- Base of a welded end stop that catches a moving robot axis if its limit switches fail.
- Datum: front face of the upright that is welded on top; x points away from the oncoming axis. The upright is 15 thick and 52 wide, with a 12 mm rib behind it as far as x 50.
- A 32 mm buffer sticks out forward from the upright, its axis 50 above the mounting pad.
- The blow is 28 kN along x, at the buffer's axis.
- Below is a flat machined pad on a steel beam, x -30 to 50 and 56 wide. It has M10 threads at x -16 and 38, 36 apart across, and an 8 mm dowel at x -16 on the centreline.
- The stop must come off for service.
- Indoors; 300 a year.

A 28 kN blow 50 mm up tries to tip the stop backward about its rear edge. The foot therefore runs on 30 mm under the buffer, and its front screws hold 66 mm from that edge. Sharing the 1,400 N m with the rear pair, each front screw sees about 10.3 kN, which an M10 carries.

Those two screws bend the toe where it meets the upright: 2 x 10.3 kN x 16 mm on a section 56 x 15 gives 156 MPa, below the 235 MPa yield of S235. At 12 mm it would be 244 MPa, so I use 15 mm plate.

The outline is a plain 80 x 56 rectangle, laser-cut, then drilled 11 mm for the screws and reamed for the dowel. The dowel bears before the screws can slip in their clearance. M10 heads end 25 mm above the pad, 9 mm below the buffer.

The part in FreeCAD (millimetres):

```python
"""Stop foot."""

import FreeCAD as App
import Part
from FreeCAD import Vector

CLEAR = {3: 3.4, 4: 4.5, 5: 5.5, 6: 6.6, 8: 9, 10: 11, 12: 13.5}
DOWEL = 8
STOP_L = 50
STOP_W = 56
STOP_FOOT = 15
STOP_TOE = 30  # the foot runs on under the buffer, where two screws hold down the side that a blow lifts
STOP_SCREWS, STOP_DOWEL = [(x, y) for x in (-16, 38) for y in (-18, 18)], (-16, 0)


def drilled(shape, points, d, depth):
    holes = [Part.makeCylinder(d / 2, depth, Vector(x, y, STOP_FOOT - depth)) for x, y in points]
    return shape.cut(holes)


def stop_plate(thickness):
    plate = Part.makeBox(STOP_L + STOP_TOE, STOP_W, thickness, Vector(-STOP_TOE, -STOP_W / 2, 0))
    corners = [e for e in plate.Edges if e.BoundBox.ZLength > thickness / 2]
    return plate.makeFillet(2, corners)


foot = stop_plate(STOP_FOOT)
foot = drilled(foot, STOP_SCREWS, CLEAR[10], STOP_FOOT)
foot = drilled(foot, [STOP_DOWEL], DOWEL, STOP_FOOT)

result = foot
Part.show(result)
```
